- Holds the lip seal that keeps grease in, and paper dust out, where a robot's tool spindle leaves its housing.
- Datum: the wrist centre; sizes run forward along the spindle.
- Housing: a round neck 37 across that ends at 70. Its bore is 31.975, and a needle bearing fills it up to 63.
- Spindle: 25 across, turning at up to 500°/s. Behind the tool flange it has a fillet of radius 1.2.
- Tool flange: 63 across, its back at 75. The tips of the tool screws, on a 50 circle, come as far back as 76.
- Fork: the housing tilts between its two cheeks, which stand 45 apart at their rims. The rims pass behind the collar and, as the housing tilts, reach up to 70.4 from the wrist centre.
- Seal: 25 x 32 x 4, bought.
- The collar stands still and carries no load but the seal's drag.
- 1,500 a year.

Only 5 mm lie between the neck and the flange, and the seal takes 4 of them. Its outside is also as large as the neck's bore, so it can't sit in a sleeve inside that bore. The collar therefore has two parts.

A spigot 32.02 across and 7 long presses into the neck, 0.045 tight, up to the needle bearing. In front of the neck the collar widens, and a 32 recess 4 deep takes the seal there. Only 0.5 of metal joins this rim to the spigot. That bears the seal's drag, but the collar should be pressed in by the recess's floor, which lies straight over the spigot.

The outside flares from 37, the neck's size, to 54. A rim 54 across right from the neck would touch the fork's cheeks; the flare clears them by about 1.1 at the tightest point of the tilt. The face ends at 74.5. That leaves a 0.5 gap to the turning flange, a narrow path for dust before it meets the lip, and 1.5 to the tool screws.

The bore is 27, so the spindle has 1 of room all round.

C45 bar is strong enough and turns well; the collar needs nothing but the lathe. The outside is painted.

The model, in build123d:

```python
"""Seal collar."""

import math
from collections import namedtuple
from build123d import *

SHRINK = 0.02
TILT_NECK = 70
SPINDLE_NEEDLES = 47


def sign(way):
    return -1 if way[0] == "-" else 1


def point(way, level, spot=(0, 0)):
    u, v = spot
    return Vector({"X": (level, u, v), "Y": (u, level, v), "Z": (u, v, level)}[way[-1]])


def seat(way, level, spot=(0, 0), turn=0):
    """A place whose z points the given way."""
    return Plane(point(way, level, spot), point(way, 0, (1, 0)), point(way, sign(way))).location * Rot(0, 0, turn)


def outline(corners):
    """A face inside corners (u, v) or (u, v, radius)."""
    spots, edges, ends = [Vector(*c[:2]) for c in corners], [], []
    for k, (corner, p) in enumerate(zip(corners, spots)):
        a, b = (spots[k - 1] - p).normalized(), (spots[(k + 1) % len(spots)] - p).normalized()
        r, half = corner[2] if len(corner) > 2 else 0, math.acos(max(-1, a.dot(b))) / 2
        ends.append((p + a * (r / math.tan(half)), p + b * (r / math.tan(half))))
        if r:
            edges.append(Edge.make_three_point_arc(ends[-1][0], p + (a + b).normalized() * (r / math.sin(half) - r), ends[-1][1]))
    edges += [Edge.make_line(ends[k - 1][1], end[0]) for k, end in enumerate(ends) if (ends[k - 1][1] - end[0]).length > 1e-6]
    face = Face(Wire.combine(edges)[0])
    return face if face.normal_at().Z > 0 else -face


def spun(corners, axis="Z", spot=(0, 0), mode=Mode.ADD):
    """A revolve of corners (radius, level)."""
    revolve(seat("+" + axis, 0, spot) * (Plane.XZ * outline(corners)), Axis(point(axis, 0, spot), point(axis, 1)), mode=mode)


Turned = namedtuple("Turned", "outside inside edge", defaults=((), 0.4))


def contour(steps, edge, outward):
    """The corners (radius, z) of one side of a turned piece, with its standing edges chamfered."""
    corners = []
    for k, step in enumerate(steps):
        r0, r1, z0, z1 = step[0] / 2, step[-1 if len(step) > 3 else 0] / 2, step[1], step[2]
        before = outward * (r0 - steps[k - 1][-1 if len(steps[k - 1]) > 3 else 0] / 2) if k else 9
        after = outward * (r1 - steps[k + 1][0] / 2) if k + 1 < len(steps) else 9
        corners += [(r0 - outward * edge, z0), (r0, z0 + edge)] if r0 and before > 1.5 * edge else [(r0, z0)]
        corners += [(r1, z1 - edge), (r1 - outward * edge, z1)] if r1 and after > 1.5 * edge else [(r1, z1)]
    return [c for k, c in enumerate(corners) if not k or c != corners[k - 1]]


def turned(shape):
    inside = shape.inside or [(0, shape.outside[0][1], shape.outside[-1][2])]
    corners = contour(shape.outside, shape.edge, 1) + contour(inside, shape.edge, -1)[::-1]
    spun(corners)


COLLAR_FACE = TILT_NECK + 4.5
SEAL_COLLAR = Turned([(32 + SHRINK, SPINDLE_NEEDLES + 16, TILT_NECK), (37, TILT_NECK, TILT_NECK + 3, 54), (54, TILT_NECK + 3, COLLAR_FACE)],
                     [(27, SPINDLE_NEEDLES + 16, COLLAR_FACE - 4), (32, COLLAR_FACE - 4, COLLAR_FACE)])

with BuildPart() as collar:
    turned(SEAL_COLLAR)

result = collar.part
```
